A robot's shoulder needs a sacrificial buffer at each end of its swing, 600 a year in all. It rides on the moving arm and is crushed between two iron lugs if the arm overruns.

Take the foot of the arm's lug as datum. The buffer lies beside it on a flat machined pad. The lug is 52 mm wide and 29 mm high, with a 6 mm fillet round its foot. At the moment of contact the opposing lug, 50 mm wide, is about 57 mm from the datum. It reaches down to 3 mm above the pad. An M6 thread, 12 mm deep, is in the pad 28.5 mm from the datum. The turret's wall passes 33 mm above the pad.

The blow is 2.5 kJ. The lugs can take 160 kN. A fitter replaces the buffer after a crash.

To keep the lugs under 160 kN, the buffer has to give way over a good distance: 2.5 kJ over 25 mm is 100 kN on average. Soft aluminium 1050 does this by plain squashing. A block 24 x 26 mm in section starts to yield near 40 kN, at its screw hole, and stiffens as it spreads, up to about 160 kN by estimate.

It is 56 mm long, to fill the space between the lugs, and 26 mm high, 7 mm clear of the turret's wall. Sawn bar with one drilled hole is enough for a piece that is thrown away after use.

The two lower end edges are bevelled 5 mm. A square edge would ride up on the fillet at the lug's foot. With both ends bevelled, the block fits either way round.

The M6 screw clamps through 11 mm of metal, and its head lies 9 mm below the top.

CAD program (CadQuery, mm):

```python
"""Shoulder buffer. The origin is the middle of its underside, on the pad, 28.5 mm from the foot of the arm's lug; x runs along the blow, and z away from the pad."""

import cadquery as cq

CLEARANCE = {3: 3.4, 4: 4.5, 5: 5.5, 6: 6.6, 8: 9, 10: 11, 12: 13.5, 16: 17.5, 20: 22}
COUNTERBORE = {4: 8, 5: 9.5, 6: 11, 8: 14, 10: 17.5, 12: 20, 16: 26}

SHOULDER_BUFFER, BUFFER_BEVEL = (56, 24, 26), 5  # along the blow, along the arm, and high; its lower edges clear the lug's fillet
BUFFER_GRIP = 11
SCREW = 6

size = SHOULDER_BUFFER
bevel = BUFFER_BEVEL

block = (
    cq.Workplane("XY")
    .box(*size, centered=(True, True, False))
    .faces("<Z").edges("|Y").chamfer(bevel)
    .faces(">Z").workplane(origin=(0, 0, size[2]))
    .cboreHole(CLEARANCE[SCREW], COUNTERBORE[SCREW], size[2] - BUFFER_GRIP)
)

result = block
```
